The front plate of a leg orthosis presses on the shin whenever an air muscle pulls on it, and the bone there has little cover. Design the cushion that lines it. Heights are from the floor: the plate's lower edge lies at about 328 mm in front, on its inside, and 331 at the sides, its upper edge at 428 and 446. At a height of 385 mm its inside is 54 mm ahead of the ankle axis in front. Its sides end 23 mm ahead of the axis, about 54 mm from the leg's middle, and it is slightly narrower below. The plate swings open for dressing, so the cushion must stay on it. Expect sweat and hour-long sessions; three a year.

Spreading load over bone calls for a soft, continuous layer, so this is one piece of 4 mm foam with no holes or joints. It is glued to the plate and swings with it.

I cut it flat and roll it warm. Its back runs straight from bottom to top, widening slightly upward like the plate, so the blank bends in one direction and no mould is needed.

The upper edge follows the plate's dip, from 428 mm in front to about 444 mm at the sides, and keeps within about 2 mm of it: just inside in front and at the sides, and slightly past it some 30 mm from the middle, where soft foam does no harm. The lower edge follows the plate's too, from 328 mm in front to 331 mm at the sides. Cut straight at 335 mm, it would leave hard plate bare against the shin bone, up to 7 mm of it in front. Some 40 mm from the middle the foam reaches about 2.5 mm past the plate, which does no harm there either. The sides stop at the plate's own ends, 23 mm ahead of the ankle axis, so that no foam is caught in the seam when the plate closes.

The model, in CadQuery:

```python
"""Shin liner."""

import math
import cadquery as cq

LINER = 4
CALF_FORM = (2.2, (302, -51, 70, -56, 56), (470, -57, 71, -64, 64))
SEAM_GAP = 1
SHIN_SEAM = -22
SHIN_LINER_BOTTOM, SHIN_LINER_TOP = ((0, 328), (50, 331), (65, 331)), ((0, 428), (20, 432), (40, 441), (65, 445))  # from the front; the lower edge leaves no hard plate bare on the bone
FAR = 200
SHIN_ARC = (114, 246)


def girth(row, n, t):
    """The point at parameter t (radians) on one row of a cast."""
    z, x0, x1, y0, y1 = row
    along, across = (math.copysign(abs(v) ** (2 / n), v) for v in (math.cos(t), math.sin(t)))
    return cq.Vector((x0 + x1) / 2 + (x1 - x0) / 2 * along, (y0 + y1) / 2 + (y1 - y0) / 2 * across, z)


def ruling(share):
    """A straight line of a liner, that share of the way round it. It joins the points at which the two rows run the same way."""
    n, *rows = CALF_FORM
    first, last = SHIN_ARC
    turn, ends = math.radians(first + (last - first) * share), []
    for row in rows:
        z, x0, x1, y0, y1 = row
        along = math.cos(turn) * ((x1 - x0) / (rows[1][2] - rows[1][1])) ** (1 / (n - 1))
        across = math.sin(turn) * ((y1 - y0) / (rows[1][4] - rows[1][3])) ** (1 / (n - 1))
        t = math.atan2(*(math.copysign(abs(v) ** (n / 2), v) for v in (across, along)))
        ends.append(girth(row, n, t))
    return ends


def liner(keep):
    rows = zip(*[ruling(k / 24) for k in range(25)])
    lower, upper = (cq.Edge.makeSpline(list(row), parameters=list(range(25))) for row in rows)
    back = cq.Face.makeRuledSurface(lower, upper)
    back = max(back.intersect(keep).Faces(), key=lambda f: f.Area())
    return back.thicken(-LINER)


top, bottom = ([(-y, z) for y, z in half[:0:-1]] + list(half) for half in (SHIN_LINER_TOP, SHIN_LINER_BOTTOM))
outline = (
    cq.Workplane("YZ")
    .workplane(offset=SHIN_SEAM - SEAM_GAP)
    .moveTo(*top[0])
    .spline(top[1:], includeCurrent=True)
    .lineTo(*bottom[-1])
    .spline(bottom[-2::-1], includeCurrent=True)
    .close()
    .extrude(-FAR)
)

result = cq.Workplane(obj=liner(outline.val()))
```
